Two sheets behind a tablet display need joining, and this small part does it at one side; a second one does the same at the other.

Use the part's own middle as datum. Both sheets are 2 mm thick and lie in one plane against its front. The lower sheet, a tray, ends 7 mm below the datum and has 4.5 mm holes at ±20 mm, 13 mm below. The upper sheet starts 4 mm above the datum and has only one 4.5 mm hole for each part, 13 mm above and 20 mm from the middle, toward the display's outer side. The tablet's top edge is 20 mm below the datum, on your side of the sheets, so stay above it.

A push on the display's head can put 75 N on the part, square to the sheets. It is used indoors. Four a year will do.

The part spans an 11 mm gap and needs threads for three screws. A flat block of 6061-T6, 50 × 38 × 8 mm, does both. It is laser-cut with 3 mm corners, then drilled and tapped in a jig.

The four M4 threads go right through at ±20 and ±13 mm. Three are used; with the fourth, the same block serves either side, either way up. An 8 mm screw through a 2 mm sheet has 6 mm of thread, so no loose nuts are needed behind the display.

The 38 mm height puts the lower edge 19 mm below the middle, 1 mm clear of the tablet. It leaves 6 mm from each row of holes to the edge.

Strength is ample. With 75 N over the 26 mm between the rows, the bending moment is 1.95 N m. Across two threads the section is 42 × 8 mm, or 448 mm³, which gives about 4 MPa. The single upper screw lies 20 mm off the middle, so it also twists the block with 1.5 N m, which adds about 2 MPa of shear.

CAD program (FreeCAD, mm):

```python
"""Tray hanger."""

import FreeCAD as App
import Part
from FreeCAD import Vector

HANGER = (50, 38, 8)
HANGER_HOLES = (20, 13)
Z = Vector(0, 0, 1)
SIDES = (-1, 1)

length, width, t = HANGER
corner = 3
tap = 4

plate = Part.makeBox(length, width, t, Vector(-length / 2, -width / 2, 0))
upright = [e for e in plate.Edges if e.BoundBox.ZLength > t / 2]
plate = plate.makeFillet(corner, upright)

bores = [
    Part.makeCylinder(tap / 2, t, Vector(sx * HANGER_HOLES[0], sy * HANGER_HOLES[1], 0), Z)
    for sx in SIDES
    for sy in SIDES
]

result = plate.cut(bores)
Part.show(result)
```
